A wheeled field instrument is lifted and steered by one central member that joins a socket on its frame to a horizontal cross-bar. Take the bottom of the socket's bore as datum. The bore is 22.1 mm in diameter and 60 mm deep, and runs outward and 20° downward; an M5 screw enters from the right, looking outward, 15 mm from the bottom to stop rotation. The cross-bar is a 22 mm round tube, and its centre must lie 642 mm out and 156 mm above the datum, and the joint there is permanent. A hand may press down with 250 N at 155 mm to one side of the bar's centre. It is used outdoors, and one is needed a year.

The worst section is at the socket's mouth, 586 mm horizontally from the bar: 250 N gives 147 N m. A 22 x 1.5 mm tube has a section modulus of 464 mm³, so it sees 316 MPa, and 324 MPa with the twist from the off-centre hand. S355 would be within a tenth of yield, so I take 42CrMo4 tube and chrome it against weather.

The tube leaves the socket pointing down and has to end well above it. After 243 mm straight, a 15° bend of 600 mm radius and a 70° bend of 120 mm radius turn it up to the bar. Bending one length avoids a welded elbow in the loaded run. The top end is coped to the bar's 22 mm diameter so that the weld closes all round. A 5.2 mm hole through one wall, 15 mm from the lower end, takes the tip of the M5 screw. It lies deep in the socket, away from the highest bending.

CAD program (CadQuery, mm):

```python
"""Handle. The origin is the bottom of the socket's bore; X runs outward along the bore, so it points 20 degrees below the horizontal, and Z leans outward by as much."""

from math import cos, radians, sin
import cadquery as cq


def slant(angle):
    """The direction in the XZ plane that rises by this angle from +X."""
    return cq.Vector(cos(radians(angle)), 0, sin(radians(angle)))


HANDLE_D = 22
HANDLE_WALL = 1.5
HANDLE_SWEEP = (243, 600, 15)  # a straight, then the radius and angle of a bend
HANDLE_ELBOW, HANDLE_RISE = (45, 120, 70), 230  # up to the bar
BAR_COPE = 5.5
BAR_WAY = slant(HANDLE_SWEEP[2] + HANDLE_ELBOW[2])
HANDLE_KEY_AT, HANDLE_KEY_D = 15, 5.2  # a screw from the -Y side keeps the handle from rolling


def handle_path():
    path, heading = cq.Workplane("XZ"), 0
    for straight, radius, angle in (HANDLE_SWEEP, HANDLE_ELBOW):
        chord = slant(heading + angle / 2) * (2 * radius * sin(radians(angle / 2)))
        path = path.polarLine(straight, heading).tangentArcPoint((chord.x, chord.z))
        heading += angle
    return path.polarLine(HANDLE_RISE - BAR_COPE, heading)


path = handle_path()
BAR_AT = path.val().endPoint() + BAR_WAY * BAR_COPE

tube = (
    cq.Workplane("YZ")
    .circle(HANDLE_D / 2)
    .circle(HANDLE_D / 2 - HANDLE_WALL)
    .sweep(path.wire())
)
key = (
    cq.Workplane("XZ", origin=(HANDLE_KEY_AT, 0, 0))
    .circle(HANDLE_KEY_D / 2)
    .extrude(HANDLE_D)
)
cope = (
    cq.Workplane("XZ", origin=BAR_AT.toTuple())
    .circle(HANDLE_D / 2)
    .extrude(HANDLE_D, both=True)
)

result = tube.cut(key).cut(cope)
```
